- Links an air cylinder's rod to a sprung tool that may float 10 mm upward.
- Datum: the rod's axis; up is toward the rod.
- Above: a washer, 12 mm across, on the rod's end, which has an M4 thread. The joint must hold this part against the washer.
- Below: a compression spring, 12 mm outside and 8.4 inside, pushes up with 20 to 110 N.
- Two steel pins, 3 mm thick, cross on either side of the axis, 5 mm from it. They belong to the tool, hang on this part and travel up to the washer.
- All of it moves in a 13 mm bore.
- The cylinder pushes with 121 N at most.
- Loaded at every rivet; two a machine, 80 a year.

Length follows from the float: a 3 mm flange, the 3 mm pin and 10 mm of travel make 16 mm.

The flange is 12 mm across. The spring bears under it over its full width, the pins rest on top, and 0.5 mm is left to the bore. Above it the neck is 6.5 mm, which passes the pins with 0.25 mm on each side.

A 4.2 mm hole runs right through for an M4 screw from below, whose 7 mm head fits inside the spring. The neck's wall is then 1.15 mm, and 121 N on its 19 mm² adds only 6 MPa to the screw's clamping. The clamping itself governs: the usual 3 N m for M4 gives about 3.75 kN, or 194 MPa, and half-hard C360 may yield at 170. So the screw is tightened to only 1.5 N m, with medium thread locker; that gives 1.9 kN and 97 MPa, and still far outdoes the cylinder.

The fillet under the screw's head can be 4.7 mm across, and on a sharp 4.2 mm edge it would keep the head from lying flat. So the hole's lower edge has a 0.3 mm chamfer, which opens it to 4.8 mm.

Everything is round about one axis, so the seat is turned and drilled from bar, parted off, faced and chamfered. Brass C360 cuts cleanly and runs well against the steel pins without a coating.

The model, in build123d:

```python
"""Spring seat. Screwed to the cylinder's rod: the spring bears under its flange, and the tool's pins hang on top of it"""

from types import SimpleNamespace as Sizes
from build123d import *

UP = (0, 0, 1)
FLOAT = 10
SPRING = (12, 38.5)
PIN_D = 3
SEAT_T = 3
SEAT_NECK = 6.5
SEAT_BORE = 4.2
SEAT_CHAMFER = 0.3  # clears the fillet under the screw's head
SEAT_L = SEAT_T + PIN_D + FLOAT
HOLES = []  # every hole made, with its place and size


def facing(point, way):
    """A place at the point, with its z along the way."""
    return Location(Plane(origin=point, z_dir=way))


def rod(point, way, d, length, mode=Mode.ADD):
    """A cylinder from the point along the way."""
    with Locations(facing(point, way)):
        Cylinder(d / 2, length, align=(Align.CENTER, Align.CENTER, Align.MIN), mode=mode)


def turned(*outline):
    """The solid that an outline of (radius, z) makes about z."""
    return Solid.revolve(Face(Wire.make_polygon([(r, 0, z) for r, z in outline])), 360, Axis.Z)


def holes(kind, points, way, outline, **sizes):
    """Holes of one outline (radius, depth), sunk into a face that looks along the way."""
    with Locations(*[facing(p, way) for p in points]):
        add(turned((0, 0), *[(r, -z) for r, z in outline], *([(0, -outline[-1][1])] if outline[-1][0] else [])), mode=Mode.SUBTRACT)
    HOLES.extend(Sizes(kind=kind, at=Vector(p), way=Vector(way), **sizes) for p in points)


def drilled(points, way, d, depth, through=True):
    holes("drilled", points, way, [(d / 2, 0), (d / 2, depth)], d=d, depth=depth, through=through)


with BuildPart() as seat:
    rod((0, 0, 0), UP, SPRING[0], SEAT_T)
    rod((0, 0, 0), UP, SEAT_NECK, SEAT_L)
    drilled([(0, 0, SEAT_L)], UP, SEAT_BORE, SEAT_L)
    chamfer(seat.edges().group_by(Axis.Z)[0].sort_by(SortBy.LENGTH)[0], SEAT_CHAMFER)  # the hole's lower edge

result = seat.part
```
